Job: the core of a robot fingertip. It turns on the last joint, carries the tip's two side plates, and is pulled round by a coupling link.

Origin: the joint's axis, in the finger's middle plane; x points to the fingertip and z runs along the axis.

Neighbours:
- a fixed 3 mm axle with two ball bearings, 3 × 6 × 2.5 mm, whose outer faces are at z ±3;
- the side plates, which lie against z ±3 from x 5 onward and are 12 to 13 mm high;
- the link, 1.2 mm thick with its inner face at z 3.8, on a hardened pin, ground to 2.01 mm for a press fit in a 2 mm hole, 4.7 mm from the axis and 66 degrees from x;
- the previous link's walls, with inner faces at z ±5.1.

The link pulls with up to 55 N. The tip turns through 90 degrees. Indoor use, no seals. Four per hand, so 40 a year.

Two press fits lie very close together here. Between the 6 mm bearing bore and the 2 mm pin hole only 0.7 mm of metal is left, narrowing to 0.4 mm at the bore's lead-in, and outside the pin hole 0.8 mm. That decides the material: 7075-T6, milled from a block from both sides.

The body is 6 mm thick, which sets the side plates at z ±3. One bore of 5.99 mm goes straight through and takes both bearings, so they line up.

A hub of 6.5 mm radius surrounds the bore. A neck leads from it to a crossbar at x 8.5 to 11.5, which is 11.6 mm high and stays just within the plates' outline. Two M1.6 threads through it take the plates' screws from both sides.

Round the pin a small boss rises to z 3.75, just 0.05 mm short of the link. It supports the pin right up to its load, and the pin sits in 6.75 mm of metal.

CAD program (build123d, mm):

```python
"""Tip drum."""

from math import cos, radians, sin
from build123d import *

LEAD_IN = 0.3
TIGHT = 0.02
TIP_HALF = 3
DRUM_HALF = 3.75
TIP_DRUM_R = 6.5
TIP_SCREWS = [(9, -2.7), (9, 2.7)]
PIN = 2
PIN_R = 4.7
TIP_PIN_ANGLE = 66
BEARINGS = JOINT_BEARING, KNUCKLE_BEARING, HEEL_BEARING, SWIVEL_BEARING, PIVOT_BEARING, STEM_BEARING = (3, 6, 2.5), (3, 7, 3), (4, 7, 2), (4, 9, 2.5), (4, 13, 5), (6, 13, 5)


def polar(r, angle, about=(0, 0)):
    return about[0] + r * cos(radians(angle)), about[1] + r * sin(radians(angle))


Z = Vector(0, 0, 1)
JOINT_SEAT, KNUCKLE_SEAT, HEEL_SEAT, SWIVEL_SEAT, PIVOT_SEAT, STEM_SEAT = (outside - TIGHT / 2 for _, outside, _ in BEARINGS)


def boss(at, r, z, mode=Mode.ADD):
    with Locations((*at, sum(z) / 2)):
        Cylinder(r, abs(z[1] - z[0]), mode=mode)


def turned(profile):
    """The solid that a list of (radius, z) sweeps about Z."""
    return Solid.revolve(Face(Wire.make_polygon([(r, 0, z) for r, z in profile])), 360, Axis.Z)


def holes(points, along, profile):
    """Holes that enter at the points; the profile is (radius, depth) from the mouth on."""
    with Locations(*[Plane(p, z_dir=along) for p in points]):
        add(turned([(0, profile[0][1]), *profile, (0, profile[-1][1])]), mode=Mode.SUBTRACT)


def drilled(points, along, d, depth):
    holes(points, along, [(d / 2, 0), (d / 2, depth)])


def seat(points, along, d, depth, both=False):
    """Reamed through, with a lead-in at the mouth or at both ends."""
    far = [(d / 2, depth - LEAD_IN), (d / 2 + LEAD_IN, depth)] if both else [(d / 2, depth)]
    holes(points, along, [(d / 2 + LEAD_IN, 0), (d / 2, LEAD_IN), *far])


def level(points, z):
    return [(*p, z) for p in points]


def strip(x, y, mode=Mode.ADD):
    with Locations((sum(x) / 2, sum(y) / 2)):
        Rectangle(x[1] - x[0], y[1] - y[0], mode=mode)


pin = polar(PIN_R, TIP_PIN_ANGLE)
with BuildPart() as part:
    with BuildSketch():
        Circle(TIP_DRUM_R)
        strip((0, 9), (-4.4, 4.4))
        strip((8.5, 11.5), (-5.8, 5.8))
    extrude(amount=TIP_HALF, both=True)
    boss(pin, 1.5, (0, DRUM_HALF))
    drilled([(*pin, DRUM_HALF)], -Z, PIN, DRUM_HALF + TIP_HALF)
    drilled(level(TIP_SCREWS, TIP_HALF), -Z, 1.6, 2 * TIP_HALF)
    seat([(0, 0, -TIP_HALF)], Z, JOINT_SEAT, 2 * TIP_HALF)

result = part.part
```
